A cross tube ties the two front legs of a drone's landing gear together. Something must join each end of it to the leg. Measure along the cross tube's axis from the leg's axis; the two are square to each other.

- Leg: round tube, 20.64 mm outside, 1.5 mm wall, with a 5.5 mm hole right through on the cross tube's axis. An M5 x 30 button-head screw comes through from the far side.
- Cross tube: 19.05 mm outside, 16.05 mm bore. It begins at 16 mm and has a 3.2 mm cross hole at 31 mm, square to the leg.
- A hard landing pulls the joint with about 270 N. The leg's thin wall must not be dented.
- It must come apart with hand keys.
- Mud and fertiliser. 800 a year.

To spare the leg's wall, the joint needs a saddle that fits it. I turn a plug from 6061 bar and sweep its end with a ball mill to the leg's own 20.64 mm diameter. The saddle reaches 8 mm to each side of the axis, so the plug presses on an area and can't swivel.

The far wall needs a saddle too. There the screw's flat head, 9.5 mm across, would by itself touch the round leg only along a 2 mm line at each side of the 5.5 mm hole, and tightening would dent it. So the head sits on a saddle washer. That is a piece of its own, which I ask of the landing gear's designer, one for each plug: 12 mm round, in anodised 6061, bored 5.5 mm, hollowed to 20.64 mm, 1.5 mm thick at the crown and 3.4 mm at the sides. The screw is tightened to only 1 N m, about 1 kN, so that it doesn't squash the tube, and threadlocker keeps it there. Over the washer's 89 mm² that is 11 MPa on the wall.

Behind the saddle the plug keeps the cross tube's 19.05 mm diameter up to 16 mm, where a shoulder stops the tube. From there a 15.8 mm shank runs on to 37 mm, a quarter millimetre loose in the bore, with a bevelled tip.

The M5 thread runs in to 21.5 mm. With the washer under its head the screw reaches 18.2 mm, and the saddle's floor lies at 10.3, so 7.9 mm of thread engages. An M3 bolt crosses shank and tube at 31 mm; 270 N in double shear is 27 MPa. The plug is anodised against the fertiliser.

CAD program (build123d, mm):

```python
"""Brace end. A saddle against the leg, whose axis is x."""

from build123d import *

SKID_D = 20.637
BRACE_D = 19.05
BRACE_START = 16
BRACE_BOLT = 31
PLUG_FROM, PLUG_TO, PLUG_D = 6.5, 37, 15.8
CUT = Mode.SUBTRACT


def turned(profile, axis=Axis.Z):
    """A body of revolution from (diameter, place along the axis)."""
    points = [(d / 2, 0, h) if axis == Axis.Z else (h, 0, d / 2) for d, h in profile]
    return Solid.revolve(Face(Wire.make_polygon(points)), 360, axis)


PITCH = {3: 0.5, 4: 0.7, 5: 0.8, 6: 1, 8: 1.25}
Y = Vector(0, 1, 0)
Z = Vector(0, 0, 1)


def hole(at, along, d, depth, **more):
    return dict(at=Vector(at), along=Vector(along).normalized(), d=d, depth=depth, **more)


def tapped(at, along, m, depth):
    """A thread of that depth in a hole drilled two and a half pitches deeper."""
    return hole(at, along, round(m - PITCH[m] + 0.01, 1), depth + 2.5 * PITCH[m], tap=m, tap_depth=depth)


def bores(holes):
    """What drills, taps, reamers and countersinks take away."""
    out = []
    for h in holes:
        d, rim = h["d"], h.get("tap", h.get("ream", h["d"]))
        profile = [(0, 0), (h["countersink"], 0), (rim, (h["countersink"] - rim) / 2)] if "countersink" in h else [(0, 0), (rim, 0)]
        if rim != d:
            profile += [(size, h.get("tap_depth", h["depth"] - 0.5)) for size in (rim, d)]
        profile += [(d, h["depth"]), (0, h["depth"] + 0.3 * d * (d < 15))]
        out.append(Plane(h["at"], z_dir=h["along"]).location * turned(profile))
    return out


PLUG_OUTSIDE = [(PLUG_D - 1.6, PLUG_TO), (PLUG_D, PLUG_TO - 0.8), (PLUG_D, BRACE_START), (BRACE_D, BRACE_START), (BRACE_D, PLUG_FROM)]
PLUG_HOLES = [tapped((0, 0, PLUG_FROM), Z, 5, 15), hole((0, -PLUG_D / 2, BRACE_BOLT), Y, 3.2, PLUG_D + 1)]

with BuildPart() as plug:
    add(turned([(0, PLUG_TO), *PLUG_OUTSIDE, (0, PLUG_FROM)]))
    Cylinder(SKID_D / 2, 2 * BRACE_D, rotation=(0, 90, 0), mode=CUT)
    add(bores(PLUG_HOLES), mode=CUT)

result = plug.part
```
